The robot's trunk turns on this part, and this part nods on the waist. One per robot, 100 a year.

Origin: centre of the pitch axis, which is x; z is up.

- Pitch drive: output face at x = 47.5, eight M4 threads on a 53 mm circle. A centring cap enters from outside: spigot 39.96 mm, flange 61 mm, seated at x = 57.
- Far side: a bearing cap, spigot 39.96 mm, flange 58 mm, seated at x = -57, four M3 screws on a 49 mm circle.
- Between x = ±47.5 the waist link sweeps a 40 mm radius.
- Yaw drive: lies on top at z = 51; centring bore 36 mm, eight M4 threads on a 53 mm circle.
- Two flat leads, 5 and 8 mm wide, come down the yaw axis and turn toward -x above the link.
- Side covers: M3 screws at y = ±30, z = 38, on both outer faces.

Worst load: 100 N m about the pitch axis, all through the drive side, with 24 kg on top.

Both caps must lie on one axis, so I make the yoke as one piece of 7075 and bore the two 40 mm seats in line. Two bolted ears would need setting at every build.

The caps' seats and the drive face give ears 9.5 mm thick. Their round ends have a 34 mm radius, 3.5 mm more than the larger flange. At the cover screws the driven ear is 82 mm wide, less two 3 mm holes: 100,000 / 9,400 mm³ = 11 MPa. Stiffness, not strength, is what the section gives.

The roof is 10 mm thick. Its underside is at z = 41, which clears the link by 1 mm. The yaw screws' heads therefore sink into 4.5 mm recesses. A spigot 3 mm high centres the yaw drive.

The leads pass a 16 mm hole and turn into a slot 10 mm wide and 5.5 mm deep under the roof, out of the link's way. Four small blind holes lie in the front edge.

The part in build123d (millimetres):

```python
"""Waist yoke. Here z = 0 lies 186 mm below the pitch axis: take 186 off each height to get the brief's z."""

import math
from types import SimpleNamespace as Sizes
from build123d import *

X, Y, Z = Vector(1, 0, 0), Vector(0, 1, 0), Vector(0, 0, 1)
SCREW = {m: Sizes(pitch=p, clear=c, bore=b, head=h, sunk=s, key=k) for m, p, c, b, h, s, k in (
    (1.6, 0.35, 1.8, 3.3, 3, 3.6, 1.5), (2, 0.4, 2.4, 4.3, 3.8, 4.48, 1.5), (2.5, 0.45, 2.9, 5.1, 4.5, 5.6, 2),
    (3, 0.5, 3.4, 6.2, 5.5, 6.72, 2.5), (4, 0.7, 4.5, 7.8, 7, 8.96, 3), (5, 0.8, 5.5, 9.5, 8.5, 11.2, 4),
    (6, 1, 6.6, 11, 10, 13.44, 5), (8, 1.25, 9, 14.5, 13, 17.92, 6))}
SPARE_HOLE = 2.2    # the small holes on the links' outsides, for clips and covers
LEAD_IN = 0.4    # chamfer at seats and spigots
SLIP = 0.04      # on the diameter of a spigot in its bore
TIGHT = 0.02     # on the diameter of a press fit; a bearing's rings get half of it at most


def at(origin, z=Z, x=None):
    """A place: its origin, and the ways of its z and x."""
    z = Vector(z).normalized()
    return Location(Plane(origin, x_dir=x or (Y if abs(z.X) > 0.9 else X - z * z.X), z_dir=z))


def polar(r, angle):
    return r * math.cos(math.radians(angle)), r * math.sin(math.radians(angle))


def circle_of(r, count, z=0, start=0, way=Z):
    """Places on a bolt circle about z."""
    return [at((*polar(r, start + k * 360 / count), z), way) for k in range(count)]


def moved(place, places):
    return [place * p for p in places]


def outline(corners, plane=Plane.XY):
    """A face through corners (u, v) or (u, v, radius of the rounding there)."""
    points, ends = [Vector(*c[:2]) for c in corners], []
    for k, (corner, p) in enumerate(zip(corners, points)):
        a, b = (points[k - 1] - p).normalized(), (points[(k + 1) % len(points)] - p).normalized()
        r, half = corner[2] if len(corner) > 2 else 0, math.radians(a.get_angle(b)) / 2
        ends.append((p + a * (r / math.tan(half)), p + (a + b).normalized() * (r / math.sin(half) - r), p + b * (r / math.tan(half))) if r else (p, None, p))
    edges = []
    for (start, middle, end), following in zip(ends, ends[1:] + ends[:1]):
        edges += [Edge.make_three_point_arc(start, middle, end)] if middle else []
        edges += [Edge.make_line(end, following[0])] if (end - following[0]).length > 1e-5 else []
    return plane * Face(Wire(edges))


def belt(circles, plane=Plane.XY):
    """A face inside a band drawn round circles (u, v, r): r = 0 is a corner, r < 0 a hollow."""
    lines, solid = [], [c for c in circles if c[2] >= 0]
    if sum(a[0] * b[1] - a[1] * b[0] for a, b in zip(solid, solid[1:] + solid[:1])) < -1e-6:
        circles = circles[::-1]
    for (u, v, r), (u2, v2, r2) in zip(circles, circles[1:] + circles[:1]):
        angle = math.degrees(math.atan2(v2 - v, u2 - u) - math.acos((r - r2) / math.hypot(u2 - u, v2 - v)))
        lines.append((Vector(u, v) + Vector(*polar(r, angle)), Vector(u2, v2) + Vector(*polar(r2, angle)), angle))
    edges = []
    for (u, v, r), before, after in zip(circles, lines[-1:] + lines[:-1], lines):
        swept = (after[2] - before[2]) % 360 - 360 * (r < 0)
        edges += [Edge.make_three_point_arc(before[1], Vector(u, v) + Vector(*polar(r, before[2] + swept / 2)), after[0])] if r else []
        edges.append(Edge.make_line(after[0], after[1]))
    return plane * Face(Wire(edges))


def disc(u, v, r, plane=Plane.XY):
    return plane * Face(Wire.make_circle(r, Plane((u, v, 0))))


def xy(z):
    return Plane.XY.offset(z)


def xz(y):
    return Plane((0, y, 0), x_dir=X, z_dir=-Y)


def yz(x):
    return Plane.YZ.offset(x)


def push(faces, way, mode=Mode.ADD):
    """Extrudes faces along the vector way."""
    extrude(faces, amount=way.length, dir=way.normalized(), mode=mode)


def cut(faces, way):
    push(faces, way, Mode.SUBTRACT)


def sink(places, steps):
    """Cuts a round hole of steps (radius, depth) under each place."""
    tool = Solid.revolve(outline([(0, -steps[0][1]), *((r, -d) for r, d in steps), *([(0, -steps[-1][1])] if steps[-1][0] else [])], Plane.XZ), 360, Axis.Z)
    with Locations(*places):
        add(tool, mode=Mode.SUBTRACT)


def drill(places, d, depth):
    sink(places, [(d / 2, 0), (d / 2, depth)])


def blind(places, d, depth):
    """A drilled hole with its point."""
    sink(places, [(d / 2, 0), (d / 2, depth), (0, depth + 0.3 * d)])


def seat(places, d, depth):
    """A bored seat with a lead-in."""
    sink(places, [(d / 2 + LEAD_IN, 0), (d / 2, LEAD_IN), (d / 2, depth)])


def clear(places, m, depth):
    drill(places, SCREW[m].clear, depth)


def counterbore(places, m, depth, above):
    """For cap screws whose heads bear at the places; the recess rises by above."""
    s = SCREW[m]
    sink(places, [(s.bore / 2, -above), (s.bore / 2, 0), (s.clear / 2, 0), (s.clear / 2, depth)])


def under(places, depth):
    return [p * Pos(0, 0, -depth) for p in places]


def drop(u0, v0, r0, u1, v1, r1, plane):
    """A teardrop: the band round two circles."""
    return belt([(u0, v0, r0), (u1, v1, r1)], plane)


BEARINGS = {"6804": (20, 32, 7, 23.8), "6802": (15, 24, 5, 17.9), "688": (8, 16, 5, 10.6)}    # bore, outside, width, inner ring
FRAME_SIZES = {
    "17": Sizes(rim=40, body=34, race=31, teeth=21.6, pilot=18, out_r=26.5, out_m=4, outs=8, gear_r=36, gear_m=3, gears=6, gear_screw=25,
                inner=8, spline=6.5, outer=17, boss=2, shield=3.5, flange=6.5, bearing="6804", stator=31, air=19, winding=3.5, gap=1.5,
                bore=8, flat=9.2, tube=7.5, way=6.5, rings=3.2, ledge=25.5, skirt=31, board=1.6, room=5.4, lid=2, side_m=4, seal=True, socket_r=17,
                dowel=5, dowel_length=12, dowel_at=90, lead_r=26, notch=13.5, notch_r=20, phases_d=4.8,
                grams=dict(races=(105, 150), gear=(68, 30, 42))),
    "14": Sizes(rim=32, body=27, race=25, teeth=17.8, pilot=14, out_r=21.5, out_m=3, outs=8, gear_r=28.75, gear_m=2.5, gears=8, gear_screw=20,
                inner=7, spline=5, outer=14, boss=1.5, shield=3, flange=5.5, bearing="6802", stator=25, air=15, winding=2.5, gap=2,
                bore=6, flat=6.9, tube=5.5, way=4.7, rings=3.2, ledge=20, skirt=25, board=1.6, room=5.4, lid=2, side_m=3, seal=True, socket_r=11.8,
                dowel=4, dowel_length=10, dowel_at=270, lead_r=21, notch=13.5, notch_r=15, phases_d=4.8,
                grams=dict(races=(55, 85), gear=(32, 15, 22))),
    "8": Sizes(rim=19, body=15, race=14.6, teeth=10.2, pilot=7, out_r=12.4, out_m=2, outs=4, gear_r=17, gear_m=1.6, gears=4, gear_screw=14,
               inner=4.5, spline=3.5, outer=9.5, boss=1, shield=2.5, flange=4, bearing="688", stator=13, air=8.5, winding=1.5, gap=1,
               bore=2.9, flat=3.6, tube=2.6, way=1.8, rings=2, ledge=12.2, skirt=13.2, board=1, room=4.5, lid=1.5, side_m=2, seal=False,
               dowel=2, dowel_length=6, dowel_at=292.5, lead_r=11.3, notch=5, notch_r=9.5, phases_d=2.4,
               grams=dict(races=(16, 26), gear=(8, 5, 7)))}
BRAKE_R = 21.5
PHASES_AT = 67.5


def module_sizes(name, size, motor, brake, rated, peak, watts, grams):
    m = Sizes(name=name, size=size, motor=motor, brake=brake, rated=rated, peak=peak, watts=watts, motor_grams=grams, **vars(FRAME_SIZES[size]))
    bore, outside, m.wide, split = BEARINGS[m.bearing]
    m.journal, m.seat, m.collar = bore / 2, outside / 2, round(split / 2 - 0.2, 1)
    m.fit, m.shaft = m.seat - TIGHT / 4, m.journal + TIGHT / (4 if m.seal else 5)    # N6 and k5
    m.shield_at = m.outer + m.boss
    m.housing_at = m.shield_at + m.shield
    m.shoulder = m.housing_at + m.flange
    m.motor_at = m.outer + m.wide + m.gap
    m.web_at = m.motor_at + motor + 1
    m.bay_at = m.web_at + m.wide + 1
    m.side_at = (m.web_at + m.bay_at) / 2
    m.rings_at = m.bay_at + brake + 0.3
    m.board_at = m.rings_at + m.rings + (1.5 if m.seal else 1.2)
    m.journals = (m.inner + 0.5, m.outer + m.wide), (m.web_at, m.rings_at + m.rings / 2)
    m.lid_at = m.board_at + m.board + m.room
    m.length = m.lid_at + m.lid
    m.out_holes = circle_of(m.out_r, m.outs, start=180 / m.outs)
    m.gear_holes = circle_of(m.gear_r, m.gears, start=0 if m.seal else 45)
    m.head_at = m.shoulder - 0.5 - m.gear_screw
    m.cover_holes = circle_of((m.ledge + m.skirt) / 2, 4, -m.length, 0, -Z) if m.seal else []
    m.side_angles = [a for a in range(0, 360, 45 if m.seal else 90) if a != m.dowel_at]
    m.lead_angles = (225, 315) if m.seal else (270,)    # two sockets, so that the leads run from module to module; size 8 has a soldered tail
    m.phases = Pos(*polar((m.seat + m.ledge) / 2 + 0.2, PHASES_AT))
    m.brake_holes = circle_of(BRAKE_R, 4, -m.bay_at - brake + 3.5, 22.5, -Z) if brake else []
    return m


A = module_sizes("A", "17", 20, 0, 28.5, 89, 121, (175, 42))
AB = module_sizes("A braked", "17", 20, 18, 28.5, 89, 121, (175, 42))
CAPS = {"17": (20, 10, 29, 3, 24.5, 3, 10), "14": (15, 9, 29, 3, 25, 3, 8), "8": (10, 4.5, 14.5, 1.5, 12.2, 2, 6)}


def cap_holes(m, z=0):
    return circle_of(CAPS[m.size][4], 4, z, 0 if m.seal else 45)


PITCH_H = 186
YAW_H = 237
WAIST_FACE = 47.5
EAR_OUT = 57
YOKE_EAR = EAR_OUT - WAIST_FACE
PITCH_PLACE = at((WAIST_FACE, 0, PITCH_H), X, Y)
YAW_PLACE = at((0, 0, YAW_H), -Z)
EAR_COVER_SCREWS = [at((EAR_OUT + 4, y, PITCH_H + 38), X) for y in (-30, 30)]
BACK = Rot(0, 0, 180)

roof = PITCH_H + 41
with BuildPart() as yoke:
    push(belt([(0, PITCH_H, 34), (41, roof - 6, 0), (41, YAW_H, 0), (-41, YAW_H, 0), (-41, roof - 6, 0)], yz(-EAR_OUT)), X * 2 * EAR_OUT)
    cut(outline([(-WAIST_FACE, 100), (WAIST_FACE, 100), (WAIST_FACE, roof), (-WAIST_FACE, roof)], xz(-50)), Y * 100)
    push(disc(0, 0, A.pilot - SLIP / 2, xy(YAW_H)), Z * 3)
    counterbore(moved(YAW_PLACE * Pos(0, 0, 5.5), A.out_holes), A.out_m, 6, 4.5)
    drill([at((0, 0, YAW_H + 3))], 16, 14)
    cut(drop(0, 0, 5, -26, 0, 5, xy(roof)), Z * 5.5)    # cable way
    drive, far = PITCH_PLACE * Pos(0, 0, YOKE_EAR), at((-EAR_OUT, 0, PITCH_H), -X, Y)
    seat([drive, far], 2 * CAPS["17"][0], YOKE_EAR)
    clear(moved(drive, AB.out_holes), AB.out_m, YOKE_EAR)
    drill(moved(far, cap_holes(AB)), 3, YOKE_EAR)
    blind([at((sx * x, -41, YAW_H - 6), -Y) for x in (12, 20) for sx in (1, -1)], SPARE_HOLE, 5)
    drill(under(EAR_COVER_SCREWS + moved(BACK, EAR_COVER_SCREWS), 4), 3, YOKE_EAR)

result = yoke.part
```
